- Back half of a sealed case (IP55) for live parts up to 690 V. It hangs on busbar trunking; whole unit up to 5 kg.
- Datum: back face at mid-height, 207 from the gland end; x along, y up, z forward; mm.
- Contact nose, 32 x 127, passes the back at x -60, with a 52 x 146 gasket round it.
- Contact carrier: screws at x -108 and 64, y ±86.5, seat z 17.
- Catch housings: screws at y ±80, at x 107 ±22 (seat z 0) and -161 ±22 (seat z 52).
- The housings at x -161 are brackets, 70 wide from y ±64 outward. Their tongues, 75 wide at y ±64 to ±67, reach into the back to z 13 and carry the weight.
- The housings at x 107 guide latches that slide 8.5 outward. Each latch has two stops at x 107 ±11.7, 2 wide, from y ±74.5 to ±79.5 when shut, reaching into the back to z 2.
- Four plungers at x 107 and -161, y ±82.5: bolt 7.5 x 24, stem 4.5, stroke 17, O-ring under a washer at z 78. With the cover shut their tips stand at z -12 (x 107) and 32.5 (x -161).
- Cover: 4 mm hinge pins on x 216, z 107, around y ±73; shoulder screws at x -206, y ±91, seated at z 66.5 on M4 inserts, 5 x 4; 4.5 mm gasket squeezed to 2.8.
- M63 gland through the end at x 207, z 42.
- 10,000 a year.

The base has to insulate, seal and locate nearly everything, so one injection moulding in flame-retardant PC-ABS does it, with 0.6° draft and 3 mm walls, 4.5 mm in the cheeks' sides and in the collar from z 52 to the gasket's seat. In front of the seat the collar runs on alone, as a 1.5 mm rim round the gasket.

The gland hole is 63.3 mm and reaches z 74. The gasket seat at the shallow end is at z 67, so the seat climbs round two cheeks to z 115 and passes above the hole.

All housing and carrier screws go into blind bosses, which keeps the wall sealed. Each plunger runs in a tower up to z 78. The step between its bolt bore and stem bore ends the 17 mm stroke, and the tower's top seats the O-ring.

The cover screws stand on corner posts outside the seal line. Ledges there stop the cover 2.8 mm above the gasket's seat, so the screws cannot crush the foam. The gland hole, the hinge bores and a small dimple in each cheek need slides.

CAD program (build123d, mm):

```python
"""Base."""

from math import radians, tan
from build123d import *

WALL, RIB, PLAY, DRAFT = 3, 2.4, 0.3, 0.6
SLOPE = tan(radians(DRAFT))
FAR = 250
CUT, KEEP = Mode.SUBTRACT, Mode.INTERSECT
SIDES = (1, -1)
LEFT, RIGHT, HALF = -211, 207, 99  # outside of the wall at the gasket's seat
BACK_HALF = 97.3
BACK_R = 4
BACK_LEAN = 2
EDGE_R = 2
COLLAR, COLLAR_Z, RIM_Z, REBATE = 1.5, 52, 74, 7.3
GASKET_GAP = 2.8
SEAT_Z = RIM_Z - REBATE
COVER_Z = SEAT_Z + GASKET_GAP
CHEEK_X, CHEEK_Z, CHEEK_R, CHEEK_BLEND = 148, 62, 60, 8
CHEEK_TOP = CHEEK_Z + CHEEK_R
END_RIM_Z = CHEEK_TOP - REBATE + GASKET_GAP
DIMPLE_X, DIMPLE_Z, DIMPLE_D = 105, 46, 4
POST_X = -215
POST_Y = 84
SCREW_X, SCREW_Y, NOTCH = -206, 91, 4.6
SHOULDER_D = 5
INSERT_Z = 66.5
INSERT_L = 4
FUNNEL_TOP = 68.2
HINGE_X, HINGE_Y, HINGE_Z, HINGE_R, KNUCKLE_W = 216, 73, 107, 6, 14.4
CURL_HALF = 95.5
PIN_D = 4
GUSSET_Z = 82
GLAND_D, GLAND_Z, GLAND_ZONE = 63.3, 42, 96  # gland hole M63 to IEC 62444, so far back that the open cover passes the gland
TRUNK_HALF = 73
OUTLET_W = 52
OUTLET_SINK = 4
BRACKET_X = -161
BRACKET_HALF = 35
BRACKET_FLOOR = 64
TONGUE_HALF, TONGUE_L = 37.5, 13  # tongues in the base's grooves carry the weight
FIX_X = 22
FIX_Z = 80
LATCH_X = 107
LATCH_LIFT = 8.5
SLIDER_LOW = 74.5
STOP_X, STOP_L, STOP_H = 11.7, 5, 2
PLUNGER_Y = 82.5
PLUNGER_D = 4.5
STROKE = 17
BOLT_D = 7.5
BOLT_L = 24
LATCH_BOLT_Z, CLAW_BOLT_Z = -12, 32.5  # tips of the plungers with the cover shut
TOWER_TOP = 78
RING_SEAT = 7.9
RING_DEPTH = 2.5
FUSE_X = -60
DECK_Z = 20
DECK_LEFT = -155
DECK_RIGHT = 96
NOSE_HALF = (16, 63.5)
BOSS_D = 8
PILOT = 2.8
COVER_SCREWS = [(SCREW_X, s * SCREW_Y) for s in SIDES]
DECK_SCREWS = [(x, s * 86.5) for x in (-108, 64) for s in SIDES]
PLUNGERS = [(x, s * PLUNGER_Y) for x in (LATCH_X, BRACKET_X) for s in SIDES]


def shape(points, r=0):
    """A polygon with rounded corners."""
    turn = sum(a[0] * b[1] - a[1] * b[0] for a, b in zip(points, [*points[1:], points[0]]))
    with BuildSketch() as sketch:
        Polygon(*(points if turn > 0 else points[::-1]), align=None)
        if r:
            fillet(sketch.vertices(), r)
    return sketch.sketch


def rect(x0, x1, y0, y1, r=0):
    return shape([(x0, y0), (x1, y0), (x1, y1), (x0, y1)], r)


def centred(x, y, half_x, half_y, r=0):
    return rect(x - half_x, x + half_x, y - half_y, y + half_y, r)


def both(points):
    """The points, then their mirror images below the X axis."""
    return [*points, *[(x, -y) for x, y in reversed(points)]]


def grown(sketch, amount):
    with BuildSketch() as result:
        add(sketch)
        if amount:
            offset(amount=amount)
    return result.sketch


def drafted(sketch, z0, z1, mode=Mode.ADD, grow=0):
    """Extrudes the sketch from z0 to z1, narrowing by the draft."""
    return loft([grown(sketch, grow - abs(z - z0) * SLOPE).moved(Pos(Z=z)) for z in (z0, z1)], ruled=True, mode=mode)


def posts(points, d, z0, z1, mode=Mode.ADD):
    """Round bosses or cored holes from z0 to z1, narrowing by the draft."""
    radii = (d / 2, d / 2 - abs(z1 - z0) * SLOPE)
    with Locations([(x, y, (z0 + z1) / 2) for x, y in points]):
        Cone(*(radii if z1 > z0 else radii[::-1]), abs(z1 - z0), mode=mode)


def rounds(points, d, z0, z1, mode=Mode.ADD):
    with Locations([(x, y, (z0 + z1) / 2) for x, y in points]):
        Cylinder(d / 2, abs(z1 - z0), mode=mode)


def across(sketch, plane, half=FAR, mode=Mode.ADD):
    """Extrudes the sketch to both sides of the plane."""
    return extrude(plane * sketch, half, both=True, mode=mode)


def disc(x, y, d):
    with BuildSketch() as sketch, Locations((x, y)):
        Circle(d / 2)
    return sketch.sketch


def seal_line(grow, corner=1.5):
    """The sealed wall seen from the front: it passes inside the two cover screws."""
    x, y = SCREW_X + NOTCH - grow, SCREW_Y - NOTCH + grow
    return shape(both([(RIGHT + grow, HALF + grow), (x, HALF + grow), (x, y + corner), (x - corner, y), (LEFT - grow, y)]), EDGE_R)


def skin_line(grow, post_x=POST_X):
    """The outside of the base seen from the front, with the two corner posts."""
    x, y = post_x - grow, POST_Y - grow
    return shape(both([(RIGHT + grow, HALF + grow), (x, HALF + grow), (x, y), (LEFT - grow, y - 3)]), EDGE_R)


def base_prism(line, grow, **sizes):
    """An outline of the base, drafted from the cheeks' front edge to the back."""
    with BuildPart() as prism:
        drafted(line(grow + (CHEEK_TOP + 1 - SEAT_Z) * SLOPE, **sizes), CHEEK_TOP + 1, -1)
    return prism.part


def seam(drop):
    """Seen from above, all that lies more than drop behind the rim. The rim climbs round the cheeks."""
    with BuildSketch() as sketch:
        add(rect(-2 * FAR, 2 * FAR, -FAR, RIM_Z - drop))
        add(rect(CHEEK_X, 2 * FAR, 0, CHEEK_TOP - drop))
        add(disc(CHEEK_X, CHEEK_Z, 2 * (CHEEK_R - drop)))
        fillet(sketch.vertices().sort_by_distance((CHEEK_X - CHEEK_R, RIM_Z))[0], CHEEK_BLEND + drop)
    return sketch.sketch


def tub(inset):
    """Seen from the end, the top and bottom walls lean in toward the rounded back."""
    half = [(BACK_HALF - inset + z * tan(radians(BACK_LEAN)), z) for z in (inset, FAR)]
    return shape([*half, *[(-y, z) for y, z in reversed(half)]], BACK_R - inset)


def base_room(inset):
    with BuildPart() as room:
        across(tub(inset), Plane.YZ)
        across(disc(CHEEK_X, CHEEK_Z, 2 * (CHEEK_R - inset)), Plane.XZ)
        add(base_prism(seal_line, -inset), mode=KEEP)
    return room.part


def groove(s):
    return rect(BRACKET_X - TONGUE_HALF - 0.6, BRACKET_X + TONGUE_HALF + 0.6, s * (BRACKET_FLOOR - 0.5), s * (BRACKET_FLOOR + WALL + PLAY))


skin = base_prism(skin_line, 0, post_x=LEFT - 2)
with BuildPart() as gland_zone:
    drafted(rect(RIGHT - 10, FAR, -CURL_HALF, CURL_HALF), 0, GLAND_ZONE)
    add(skin, mode=CUT)
with BuildPart() as collar:
    across(rect(-FAR, FAR, COLLAR_Z, FAR), Plane.XZ)
    across(disc(CHEEK_X, CHEEK_Z, 2 * CHEEK_R), Plane.XZ)
    add(base_prism(skin_line, COLLAR, post_x=POST_X - 1), mode=KEEP)
    add(gland_zone.part, mode=CUT)
with BuildPart() as rebate:
    add(base_prism(skin_line, 0))
    across(seam(REBATE), Plane.XZ, mode=CUT)
with BuildPart() as lead_in:  # the rim's chamfer centres the closing cover
    loft([skin_line(grow).moved(Pos(Z=z)) for grow, z in ((-0.4, RIM_Z - WALL), (1, RIM_Z))], ruled=True)
    across(rect(CHEEK_X - CHEEK_R - CHEEK_BLEND, FAR, 0, FAR), Plane.XZ, mode=CUT)
with BuildPart() as fittings:
    for x in (DECK_LEFT + 2, DECK_RIGHT - 2):  # ribs close the room under the carrier
        drafted(centred(x, 0, 1, HALF), 1, DECK_Z - WALL)
    for s in SIDES:
        drafted(rect(BRACKET_X - BRACKET_HALF - 4, BRACKET_X + BRACKET_HALF + 4, s * (BRACKET_FLOOR - 3.5), s * 120, 4), 1, COLLAR_Z + WALL)
        drafted(groove(s), 1, TONGUE_L + WALL, grow=RIB)
    add(base_room(WALL / 2), mode=KEEP)
with BuildPart() as base:
    add(skin)
    across(tub(0), Plane.YZ, mode=KEEP)
    add(collar.part)
    across(seam(0), Plane.XZ, mode=KEEP)
    add(rebate.part, mode=CUT)
    add(lead_in.part, mode=CUT)
    across(rect(RIGHT - 5, FAR, END_RIM_Z, FAR), Plane.XZ, HALF - PLAY, CUT)  # the cover swings over the hinge end
    add(base_room(WALL), mode=CUT)
    add(fittings.part)
    # Corner posts, cored from behind: a funnel over the insert, and two ledges that stop the cover
    posts(COVER_SCREWS, 9, SEAT_Z, FUNNEL_TOP)
    rounds(COVER_SCREWS, 5, COLLAR_Z, COVER_Z, CUT)
    with Locations([(x, y, (INSERT_Z + FUNNEL_TOP) / 2) for x, y in COVER_SCREWS]):
        Cone(SHOULDER_D / 2 + 0.2, 4, FUNNEL_TOP - INSERT_Z, mode=CUT)
    for s in SIDES:
        for x in (LEFT - 0.5, SCREW_X + 2):
            drafted(rect(x, x + RIB, s * (HALF - WALL), s * (HALF + 0.5)), SEAT_Z, COVER_Z)
        drafted(rect(LEFT + 2, SCREW_X + 1.9, s * (HALF - 2.5), s * (HALF - PLAY), 0.8), SEAT_Z, SEAT_Z - 2 * WALL, CUT)
        drafted(centred(SCREW_X + 0.5, s * (SCREW_Y - 0.7), 5.6, 5.7, 1.5), 0, INSERT_Z - INSERT_L, CUT)
        drafted(rect(POST_X + 0.2, LEFT - 1.5, s * (POST_Y + 0.5), s * (HALF - 1), 0.8), SEAT_Z, COLLAR_Z + RIB, CUT)
        # Hinge knuckle on its gusset, and the dimple in the cheek
        with BuildPart():
            across(disc(HINGE_X, HINGE_Z, 2 * HINGE_R), Plane.XZ)
            across(shape([(RIGHT, GUSSET_Z), (HINGE_X, HINGE_Z - HINGE_R), (HINGE_X, HINGE_Z + HINGE_R), (RIGHT, HINGE_Z + HINGE_R)]), Plane.XZ)
            drafted(centred(HINGE_X, s * HINGE_Y, 20, KNUCKLE_W / 2), END_RIM_Z, GUSSET_Z, KEEP)
            for y in (-2.8, 2.8):  # cored from behind
                drafted(centred(HINGE_X - 1.5, s * HINGE_Y + y, 5, 1.1), GUSSET_Z, HINGE_Z + WALL, CUT)
        across(disc(DIMPLE_X, DIMPLE_Z, DIMPLE_D), Plane.XZ.offset(s * (HALF + COLLAR)), 1.4, CUT)
        # Recess for the bracket, and the pockets that stop the latch
        drafted(rect(BRACKET_X - BRACKET_HALF - 1, BRACKET_X + BRACKET_HALF + 1, s * (BRACKET_FLOOR - 0.8), s * 120, 1), 0, COLLAR_Z, CUT)
        drafted(groove(s), 0, TONGUE_L + 0.5, CUT)
        for x in (LATCH_X - STOP_X, LATCH_X + STOP_X):
            pocket = rect(x - 2, x + 2, s * SLIDER_LOW, s * (SLIDER_LOW + STOP_L + LATCH_LIFT + 1))
            drafted(pocket, 1, STOP_H + RIB, grow=2)
            drafted(pocket, 0, STOP_H + PLAY, CUT)
    across(disc(HINGE_X, HINGE_Z, PIN_D), Plane.XZ, mode=CUT)
    # Blind bosses for brackets, latch guides and carrier
    for x, z in ((BRACKET_X, COLLAR_Z), (LATCH_X, 0)):
        spots = [(x + a * FIX_X, b * FIX_Z) for a in SIDES for b in SIDES]
        posts(spots, 9, z + 1, z + 16.5)
        posts(spots, 3.4, z, z + 14, CUT)
    posts(DECK_SCREWS, BOSS_D, 1, DECK_Z - WALL)
    posts(DECK_SCREWS, PILOT, DECK_Z - WALL, WALL, CUT)
    # Window for the nose, in the sunk seat of the outlet gasket
    drafted(centred(FUSE_X, 0, OUTLET_W / 2 + 4, TRUNK_HALF + 4, 8), 1, OUTLET_SINK + RIB)
    drafted(centred(FUSE_X, 0, OUTLET_W / 2 + 0.5, TRUNK_HALF + 0.5, 5), 0, OUTLET_SINK, CUT)
    drafted(centred(FUSE_X, 0, NOSE_HALF[0] + PLAY, NOSE_HALF[1] + PLAY, 2), OUTLET_SINK + WALL + 1, 0, CUT)
    # Plunger towers: the bolt's bore, whose end is its stop, the stem's bore and the O-ring's seat
    for spots, floor, tip in ((PLUNGERS[:2], 0, LATCH_BOLT_Z), (PLUNGERS[2:], COLLAR_Z, CLAW_BOLT_Z)):
        posts(spots, 13, floor + 1, TOWER_TOP)
        posts(spots, BOLT_D + PLAY + 2 * SLOPE * STROKE, tip, tip + BOLT_L + STROKE, CUT)
        posts(spots, PLUNGER_D + PLAY + 2 * SLOPE * (TOWER_TOP + STROKE), 0, TOWER_TOP, CUT)
    rounds(PLUNGERS, RING_SEAT, TOWER_TOP - RING_DEPTH, TOWER_TOP, CUT)
    across(disc(0, GLAND_Z, GLAND_D), Plane.YZ.offset(RIGHT), 2 * WALL, CUT)

result = base.part
```
